Design the hand lever of an over-centre latch on a swing-top glass jar. It turns on the neck and pulls a loop down over the lid. Datum: its pivot axis, 55.5 mm in front of the jar's axis, with the latch shut.

- Pivots: two eyes of 2.5 mm wire, 3.1 mm inside, centred 9 mm either side of the middle.
- Loop: two 2.5 mm pins pointing inward from legs 27.5 mm apart inside. Shut, their axis lies 4.1 mm toward the jar and 11.25 mm down. The loop's top bar is 3 mm toward the jar and 21.8 mm up.
- Pull: 160 N shut, 250 N at peak.
- Stop: the glass neck, 48.2 mm in radius, from 8.5 to 14 mm below the pivot.
- The jar's wall is 52.5 mm from its axis at finger height; a finger must fit behind the lever.
- Finger force at most 30 N; a thumb may press with 50 N.
- Washed often, in contact with brine.
- 500,000 a year, fitted without loose fasteners.

The loop's pins need a bearing 12 mm from the pivot, and a coil in each leg provides one without an extra piece. The lever is therefore a single U of 2.5 mm stainless spring wire, made on a wire former.

The finger tip lies about 48 mm from the pivot. Shut, the loop's pull passes 3.7 mm inside the pivot, so opening takes 160 × 3.7 / 48 ≈ 12 N before friction. That pull also keeps the coils on the neck, 28 degrees past dead centre.

The coils are 5 mm inside. Their upper halves swing inward by 25 degrees so that the wire passes itself. Below them the legs bend outward and narrow to a round tip, about 12 mm off the wall.

The pivot ends reach 1.25 mm past the eyes, and go in with each leg spread by 3.75 mm. Under the thumb each leg carries 25 N × 39 mm / 1.53 mm³ ≈ 640 MPa, before the rise inside the coil; proof stress is 1,300 MPa.

CAD program (CadQuery, mm):

```python
"""Lever."""

from math import cos, radians, sin, tan
import cadquery as cq

WIRE, BEND_R, END_CHAMFER = 2.5, 3, 0.3
LEVER_Y, LEVER_LEG, KNEE_R = 12, 24, 20
LEVER_PIN = 5.5  # springs into the eyes with the lever spread 3.75 a side, at 900 MPa
COIL_R, COIL_DROP, COIL_SKEW, COIL_WRAP = 3.75, 12.5, 25, 165
APEX_OUT, APEX_DROP = 14, 53  # where the legs would meet beyond the finger tip


def curl(start, heading, toward, radius, angle):
    """Three points of an arc that sets off along a heading and curls toward one side."""
    centre = start + toward * radius
    return [centre + (heading * sin(a) - toward * cos(a)) * radius for a in (0, radians(angle / 2), radians(angle))]


def bend(before, corner, after, radius):
    """Three points of the arc that rounds a corner."""
    u, v = (before - corner).normalized(), (after - corner).normalized()
    half = u.getAngle(v) / 2
    reach = radius / tan(half)
    middle = corner + (u + v).normalized() * (radius / sin(half) - radius)
    return [corner + u * reach, middle, corner + v * reach]


def other_side(point):
    return cq.Vector(point.x, -point.y, point.z)


def lever_path():
    skew = radians(COIL_SKEW)  # the coil's upper half swings in, so that the wire passes itself
    wrap = radians(COIL_WRAP)
    up, inward = cq.Vector(0, 0, 1), cq.Vector(-cos(skew), -sin(skew), 0)

    pin = cq.Vector(0, LEVER_Y - LEVER_PIN, 0)
    drop = cq.Vector(0, LEVER_Y, -COIL_DROP)
    crank = bend(pin, cq.Vector(0, LEVER_Y, 0), drop, BEND_R)
    lower = curl(drop, up * -1, cq.Vector(1, 0, 0), COIL_R, 180)
    upper = curl(lower[-1], up, inward, COIL_R, COIL_WRAP)

    knee = upper[-1] + (up * cos(wrap) + inward * sin(wrap)) * LEVER_LEG
    apex = cq.Vector(-APEX_OUT, 0, -APEX_DROP)
    side = [crank, lower, upper, bend(upper[-1], knee, apex, KNEE_R)]
    tip = bend(knee, apex, other_side(knee), BEND_R)
    arcs = [*side, tip, *([other_side(p) for p in reversed(arc)] for arc in reversed(side))]

    # straight wire joins the arcs that do not touch
    edges, end = [], pin
    for arc in arcs:
        if (arc[0] - end).Length > 1e-6:
            edges.append(cq.Edge.makeLine(end, arc[0]))
        edges.append(cq.Edge.makeThreePointArc(*arc))
        end = arc[-1]
    edges.append(cq.Edge.makeLine(end, other_side(pin)))
    return cq.Workplane(obj=cq.Wire.assembleEdges(edges))


path = lever_path()
diameter = WIRE

result = (
    cq.Workplane("ZX", origin=(0, LEVER_Y - LEVER_PIN, 0))
    .circle(diameter / 2)
    .sweep(path, transition="transformed")
    .faces("%PLANE")
    .edges()
    .chamfer(END_CHAMFER)
)
```
